Around the slewing ring of a lifting robot there is an opening in the covers, 486 × 444 mm with 24 mm corners, and fingers must not reach the linkage below. A folding bellows stands round it, starting 2 mm outside its edge and 20 mm wide; its top needs something to hold it that rises with the lifting plate. The part sits 22 mm above that plate and 8 mm below the turning deck. From the ring's centre, it must clear a 348 mm gear, a 60 mm pinion at (99, 171.5) with its round guard of 67 mm bore, and an M12 switch with 17 mm nuts at (−150, 182). Four M4 spacers on the plate carry the part at (±225, ±168), and two M4 screws hold it and the guard at (138, 171.5) and (79.5, 205.2). A bolt head under the deck passes 4 mm above the part's seat. Make 300 a year.

A flat roof does both jobs: it shuts the opening round the gear, and its rim holds the bellows. It carries little load, so I use 1.9 mm aluminium 5052, laser-cut and powder-coated. That thickness leaves about 2 mm under the bolt head that passes above.

The outline is the opening grown by 22 mm all round, 530 × 488 mm with R46 corners, so its edge ends with the bellows' outer edge and the cuff has the full 20 mm to stick to.

The middle hole is 355 mm across, 3.5 mm clear of the gear's teeth. It runs into a 67 mm hole round the pinion that matches the guard's bore. A 30 mm hole clears the switch and lets a socket reach its nut.

Six 4.5 mm holes take M4 screws: four near the corners, where spacers hold the lid up, and two that go on down through the guard.

The model, in CadQuery:

```python
"""Carrier lid. It rises with the carrier, roofs the hatch round the slewing ring and holds the bellows."""

import math
import cadquery as cq

SIDES = (1, -1)
CORNERS = ((1, 1), (1, -1), (-1, 1), (-1, -1))
LID_T = 1.9
CLEAR = {3: 3.4, 4: 4.5, 5: 5.5, 6: 6.6, 8: 9, 10: 11}  # clearance holes, ISO 273 medium
HATCH = (486, 444, 24)  # the carrier's opening: width, length, corner radius
HOME = (-150, 182)
MODULE = 3
RING_TEETH = 114
PINION_TEETH = 18
PINION_ANGLE = 60
GUARD_GAP = 3.5
GUARD_WALL = 11
GUARD_SCREW_ANGLE = 60
BELLOWS_GAP = 2
PLEAT = 20
LID_SPACER = (225, 168)
LID_SWITCH_HOLE = 30


def sin(a):
    return math.sin(math.radians(a))


def cos(a):
    return math.cos(math.radians(a))


def grid(x, y):
    return [(i * x, j * y) for i, j in CORNERS]


PINION = (MODULE * (RING_TEETH + PINION_TEETH) / 2 * cos(PINION_ANGLE), MODULE * (RING_TEETH + PINION_TEETH) / 2 * sin(PINION_ANGLE))
LID_SPACERS = grid(*LID_SPACER)
GUARD_R = MODULE * (PINION_TEETH + 2) / 2 + GUARD_GAP
GUARD_SCREWS = [(PINION[0] + (GUARD_R + GUARD_WALL / 2) * cos(a), PINION[1] + (GUARD_R + GUARD_WALL / 2) * sin(a)) for a in (PINION_ANGLE + s * GUARD_SCREW_ANGLE for s in SIDES)]


def round_hatch(grow):
    return (
        cq.Workplane("XY")
        .rect(HATCH[0] + 2 * grow, HATCH[1] + 2 * grow)
        .extrude(LID_T)
        .edges("|Z")
        .fillet(HATCH[2] + grow)
    )


result = (
    round_hatch(BELLOWS_GAP + PLEAT)
    .faces(">Z")
    .workplane(origin=(0, 0, 0))
    .pushPoints([(0, 0)])
    .hole(MODULE * (RING_TEETH + 2) + 2 * GUARD_GAP)
    .pushPoints([PINION])
    .hole(2 * GUARD_R)
    .pushPoints([HOME])
    .hole(LID_SWITCH_HOLE)
    .pushPoints(GUARD_SCREWS + LID_SPACERS)
    .hole(CLEAR[4])
)
```
